Below each rotor motor a two-piece bowl covers the wiring and, on some arms, carries a spray head. Design the right-hand piece; the pieces meet in the vertical plane through the arm.

Datum: where motor axis and arm axis cross. x outward, z up.

- Arm tube: 50 mm, entering from behind. Wires enter below it. A controller ends at x = −76.
- Motor mount: 76 mm wide, x = −42 to 30, z = ±34. The motor's 92 mm base stands on it; the spinning bell starts at z = 45.
- An M5 x 100 bolt crosses everything at x = −34, z = 0.
- Spray head: 0.5 kg, on a 38.8 mm neck whose groove takes a floor between z = −64.5 and −68. It must not turn.
- A 10 mm hose drops at x = 42.
- Front lamp: 5 mm high, 76 mm wide, z = −16, with a 9 mm round lens.
- Stones, spray and washing. 80,000 a year.

A light shell with many openings, in this number, is an injection moulding; PA6-GF30 gives stiffness at a wall of 1.6 to 2 mm. The shell slopes most under the nose, below z = −58, and behind the rim, above z = 29. Inner sections 2.3 mm in, measured level, would leave a wall of only 1.2 mm there, as these slopes halve it; moving whole sections further inward would make the upright back and sides too thick. So the two lowest and the two highest inner sections stand 1.6 mm in and also 1 mm nearer the middle in height, which keeps 1.6 mm on these slopes, measured square to the wall. Toward the upright rear corner the inner sections stand in from the back and from the side at once, so the slanting wall there is still up to 2.8 mm thick; before the mould is cut, its inner face must be redrawn 2 mm from the outer one. The mould opens sideways, away from the meeting plane. Tube, neck, motor and wire openings are cut by that plane, so the parting simply follows them.

The floor is thickened to 3.5 mm round the neck, because the spray head hangs there. A notch beside the neck takes a key against turning.

The M5 bolt sits in a deep boss whose inner end stops 0.2 mm from the motor mount, so tightening it does not bend the shell. Its seat is 45 mm from the middle, which suits the 100 mm bolt. A second boss near the floor takes an M4 screw that closes the bowl low down.

The rim ends at z = 40, 5 mm below the bell. A 6 mm slot and a round hole at the nose take the lamp, and a 16 mm hole passes the hose. On arms without a spray head this hole and the 39 mm one for the neck would stand open to stones and the washing jet. The mould therefore forms both with exchangeable inserts, and for those arms it leaves the floor closed but for two 4 mm drains, one before and one behind the thick part; the program draws this form with sprays=False. Plugs would be two more pieces to fit, and the hose's hole lies across a bend in the floor, where a plain plug doesn't seat. The left-hand piece needs the same two forms, which is asked of its designer. The side has a raised bulge.

The model, in build123d:

```python
"""Right guard."""

import math
from functools import cache
from build123d import *

DRAFT = 1  # degrees, on mouldings
SHUT_OFF = 3  # degrees, where the halves of a mould shut on each other
RIB_R = 0.8
CLEAR = {3: 3.4, 4: 4.5, 5: 5.5, 6: 6.6}  # ISO 273 medium
TUBE_D = 50
CROSS_BOLT_X = -34
GUARD_ROWS = [(-69, -73, 30, 36, 40), (-58, -73.5, 36, 47, 59), (-34, -74, 39, 60, 81), (4, -74, 36, 63, 86), (29, -73, 24, 56, 65), (41, -53, 20, 52, 54)]
GUARD_TOP, GUARD_FOOT, GUARD_SCREW, GUARD_SEAT, GUARD_WALL = 40, -68, (11, -48), 45, 1.6
GUARD_BUMP, GUARD_BUMP_OUT = (-17, 36, -34, 8), 82
GUARD_COVE = 1.5  # the bowl's inside corners
LIGHT_Z, LIGHT_H, LIGHT_HALF, LIGHT_LENS = -16, 5, 38, 9
HOSE_X = 42  # where the hose drops from the guard
BASE_D = 92
STALK_NECK = 39
NECK_SEAT, KEY_HALF = -64.5, 4  # top of the guard's floor round the neck; keys against turning
DRAIN_X, DRAIN_D = 36, 4  # before and behind the thick floor, where no spray head hangs
CUT, KEEP = Mode.SUBTRACT, Mode.INTERSECT
X = Vector(1, 0, 0)
Z = Vector(0, 0, 1)


def slope(degrees):
    return math.tan(math.radians(degrees))


def prism(outline, z0, z1, draft=0, r=0, mode=Mode.ADD, on=Plane.XY, turns=(0,)):
    """An outline with corners of radius r, extruded from z0 to z1 and narrowing by the draft; turns make a pattern about z."""
    clockwise = sum(a[0] * b[1] - a[1] * b[0] for a, b in zip(outline, [*outline[1:], outline[0]])) < 0
    with BuildSketch() as sketch:
        Polygon(*(outline[::-1] if clockwise else outline), align=None)
        if r:
            fillet(sketch.vertices(), r)
    solid = extrude(sketch.face(), abs(z1 - z0), dir=Z, taper=draft, mode=Mode.PRIVATE)
    solid = solid if z1 > z0 else solid.mirror(Plane.XY)
    add([on.location * Pos(0, 0, z0) * Rot(0, 0, turn) * solid for turn in turns], mode=mode)


def oblong(x0, x1, y0, y1):
    return [(x0, y0), (x1, y0), (x1, y1), (x0, y1)]


def block(x0, x1, y0, y1, z0, z1, draft=0, r=0, mode=Mode.ADD, on=Plane.XY):
    prism(oblong(x0, x1, y0, y1), z0, z1, draft, r, mode, on)


def posts(spots, d, z0, z1, draft=0, mode=Mode.ADD, on=Plane.XY):
    """Round bosses or holes, d across at z0 and narrowing by the draft."""
    high, foot = abs(z1 - z0), Plane((0, 0, z0), x_dir=X, z_dir=(0, 0, z1 - z0))
    solid = Solid.make_cone(d / 2, d / 2 - high * slope(draft), high, foot) if draft else Solid.make_cylinder(d / 2, high, foot)
    add([on.location * Pos(x, y) * solid for x, y in spots], mode=mode)


def disc(d, z0, z1, draft=0, mode=Mode.ADD, on=Plane.XY):
    posts([(0, 0)], d, z0, z1, draft, mode, on)


def roots(body):
    """The edges along which the last feature meets the body, in order."""
    return body.edges(Select.NEW).sort_by(lambda edge: [round(v, 2) for v in edge.center()])


ACROSS = Plane.XZ  # sketches in (x, z), extruded toward -y


@cache
def guard_body(inset=0):
    """The right half of the bowl; with inset, the room inside it."""
    past = 1 if inset else 0
    with BuildPart() as body:
        for k, (z, back, rear, half, nose) in enumerate(GUARD_ROWS):
            wall, shift = (1.25 * inset, 0.2 * inset) if 1 < k < 4 else (inset, 0.6 * inset)  # level, and toward the middle in height, for the slopes
            back, rear, half, nose = back + wall, rear - wall, half - wall, nose - wall
            with BuildSketch(Plane.XY.offset(z - math.copysign(shift, z))) as section:
                with BuildLine():
                    Bezier((nose, 0), (nose - 1, -0.55 * half), (0.55 * nose, -half), (0, -half))
                    Bezier((0, -half), (0.45 * back, -half), (0.8 * back, -0.4 * half - 0.6 * rear), (back + 1, -rear))
                    Polyline((back + 1, -rear), (back, 0), *([(back, past), (nose, past)] if past else []), (nose, 0))
                make_face()
                if inset == GUARD_WALL:
                    fillet(section.vertices().sort_by_distance((back + 1, -rear, 0))[0], GUARD_COVE + 0.5)
        loft(ruled=True)
        block(-120, 120, GUARD_FOOT + inset, GUARD_TOP - inset, -past, 90, DRAFT, mode=KEEP, on=ACROSS)
        if inset == GUARD_WALL:
            fillet([e for k in (0, -1) for e in body.faces().sort_by(Axis.Z)[k].edges() if e.center().Y < 0.9], GUARD_COVE)
        x0, x1, z0, z1 = GUARD_BUMP
        block(x0 + inset, x1 - inset, z0 + inset, z1 - inset, 40, GUARD_BUMP_OUT - inset, 4, 9 - inset, on=ACROSS)
        fillet(body.faces().sort_by(Axis.Y)[0].edges(), 4.5 - inset)
    return body.part


@cache
def guard_openings(sprays=True):
    """The mould's parting follows them."""
    with BuildPart() as openings:
        disc(BASE_D + 1, GUARD_TOP - 8, GUARD_TOP + 30)
        disc(TUBE_D + 0.4, -105, -65, on=Plane.YZ)
        block(-105, -65, -50.5, -15, 0, 24, SHUT_OFF, on=ACROSS)  # wires to the controller
        if sprays:  # exchangeable inserts of the mould
            disc(STALK_NECK, GUARD_FOOT - 30, GUARD_FOOT + 6)
            block(-22.9, -15, GUARD_FOOT - 30, GUARD_FOOT + 6, 0, KEY_HALF, SHUT_OFF, on=ACROSS)
            posts([(HOSE_X, 0)], 16, GUARD_FOOT - 30, -50)
        else:
            posts([(-DRAIN_X, 0), (DRAIN_X, 0)], DRAIN_D, GUARD_FOOT - 30, -50)
        split(bisect_by=ACROSS)
    return openings.part


@cache
def make_right_guard(sprays=True):
    """Without a spray head the floor is closed but for its drains."""
    with BuildPart() as bosses:
        posts([(CROSS_BOLT_X, 0)], 16.5, 62, 38.2, DRAFT, on=ACROSS)
        posts([GUARD_SCREW], 14, 58, 0, DRAFT, on=ACROSS)
        block(57.4, 60, LIGHT_Z - 8, LIGHT_Z + 8, 50, 15, 0.5, on=ACROSS)  # backs the light
        add(guard_body(GUARD_WALL / 2), mode=KEEP)
    with BuildPart() as pad:  # carries the spray head by its neck
        block(-31, 31, -100, NECK_SEAT + 60 * slope(DRAFT), 60, 0, DRAFT, on=ACROSS)
        add(guard_body(GUARD_WALL / 2), mode=KEEP)
    with BuildPart() as guard:
        add(guard_body())
        add(guard_body(GUARD_WALL), mode=CUT)
        add(pad.part)
        add(guard_openings(sprays), mode=CUT)
        block(50, 100, LIGHT_Z - LIGHT_H / 2 - 0.5, LIGHT_Z + LIGHT_H / 2 + 0.5, 0, LIGHT_HALF + 0.2, 0.7, mode=CUT, on=ACROSS)
        posts([(0, LIGHT_Z)], LIGHT_LENS + 0.4, 70, 100, mode=CUT, on=Plane.YZ)
        add(bosses.part)
        fillet([e for e in roots(guard) if e.is_closed], RIB_R)
        posts([(CROSS_BOLT_X, 0)], 11.6, 64, GUARD_SEAT, DRAFT, CUT, ACROSS)
        posts([(CROSS_BOLT_X, 0)], CLEAR[5], 30, 50, mode=CUT, on=ACROSS)
        posts([GUARD_SCREW], 10, 60, 3, 0.6, CUT, ACROSS)
        posts([GUARD_SCREW], CLEAR[4], -1, 5, mode=CUT, on=ACROSS)
    return guard.part


result = make_right_guard()
```
